- Closes the slot between a guard post and a machine's wall, so that nobody can reach through. It must be clear.
- Datum: the post's axis, and the floor. The post is 60 square; the wall is 125 to the left. The wall starts at a height of 270; under it the machine's bed stands 30 further back.
- The part lies on the post's face and covers heights from 170 to 2,165. M5 threads wait on the post's middle at 330, 910, 1,490 and 2,070.
- Two steel brackets sit on the same face, 44 wide, from 12 below to 28 above heights of 580 and 2,000. Each leaves toward the wall, 15 in front of the post.
- The machine may shift by a few millimetres and must not be touched. Gaps up to 10 are allowed.
- 60 a year.

The machine may move, so the pane is held on the post only and ends 5 short of the wall, half the gap allowed. That makes it 135 wide above its foot: from 120 left of the post's axis to 15 right of it. It is polycarbonate, 5 thick, which is clear and doesn't shatter, and is routed from sheet, since a laser would char it. Two notches, 68 high, reach from the right edge to 28 past the axis and clear the brackets by 6 at the side and above. They stay within the post's own width, so the post closes them from behind. Beside each notch 92 of the pane's width remains. Four holes of 7 give the M5 screws 1 of play each way, for growth and drilling scatter. The outer corners and the notches' inner ones are rounded to 5.

From 170 to 270 the pane faces the bed, not the wall, and a straight edge would leave a gap of 35 where 10 is allowed. So its foot has a tab 30 wide, from 170 to 265, which runs on under the wall to 150 left of the post's axis. The tab ends 5 short of the bed and 5 under the wall; its inner corner is rounded to 5 too.

The model, in FreeCAD:

```python
"""Far filler, drawn lying down: x = 0 on the post's axis, y is the height above the floor, z = 0 on the post's face."""

import math

import FreeCAD as App
import Part
from FreeCAD import Vector

PANEL_T = 5
PANEL_HOLE_D = 7
PANEL_Z = (170, 2165)
FAR_X = (-3960, -2455)
PANEL_SCREW_Z, PANEL_LAP = (300, 880, 1460, 2040), 15
HOST_TIE_Z = (580, 2000)
TIE_W = 44
TIE_Z = (-28, 12)
FILLER_SCREW_Z = [z + 30 for z in PANEL_SCREW_Z]
FILLER_GAP = 5
HOST_X = (-6860, -4085)
WALL_Z, BED_BACK = 270, 30  # the wall's lower edge, and how far the bed stands behind the wall


def outline(corners):
    """A face through corners (u, v) or (u, v, radius)."""
    points = [Vector(c[0], c[1], 0) for c in corners]
    bends = []
    for i, c in enumerate(corners):
        p = points[i]
        if len(c) == 2:
            bends.append((p,))
            continue
        r = c[2]
        back = (points[i - 1] - p).normalize()
        ahead = (points[(i + 1) % len(points)] - p).normalize()
        half_angle = back.getAngle(ahead) / 2
        setback = r / math.tan(half_angle)
        middle = p + (back + ahead).normalize() * (r / math.sin(half_angle) - r)
        bends.append((p + back * setback, middle, p + ahead * setback))
    edges = []
    for i, bend in enumerate(bends):
        edges.append(Part.LineSegment(bends[i - 1][-1], bend[0]).toShape())
        if len(bend) == 3:
            edges.append(Part.Arc(*bend).toShape())
    return Part.Face(Part.Wire(edges))


HOST_REACH = {"far": FAR_X[0] - HOST_X[1]}
end = FILLER_GAP - HOST_REACH["far"]
toe, toe_top = end - BED_BACK, WALL_Z - FILLER_GAP  # the tab at the foot, which runs on under the wall toward the bed
spots = (0,)

deep, half = -TIE_W / 2 - 6, 6 - TIE_Z[0]
notches = [c for z in HOST_TIE_Z for c in ((PANEL_LAP, z - half), (deep, z - half, 5), (deep, z + half, 5), (PANEL_LAP, z + half))]
pane = outline([(toe, PANEL_Z[0], 5), (PANEL_LAP, PANEL_Z[0], 5), *notches, (PANEL_LAP, PANEL_Z[1], 5), (end, PANEL_Z[1], 5), (end, toe_top, 5), (toe, toe_top, 5)]).extrude(Vector(0, 0, PANEL_T))
holes = [Part.makeCylinder(PANEL_HOLE_D / 2, PANEL_T, Vector(x, z, 0)) for x in spots for z in FILLER_SCREW_Z]

result = pane.cut(holes)
Part.show(result)
```
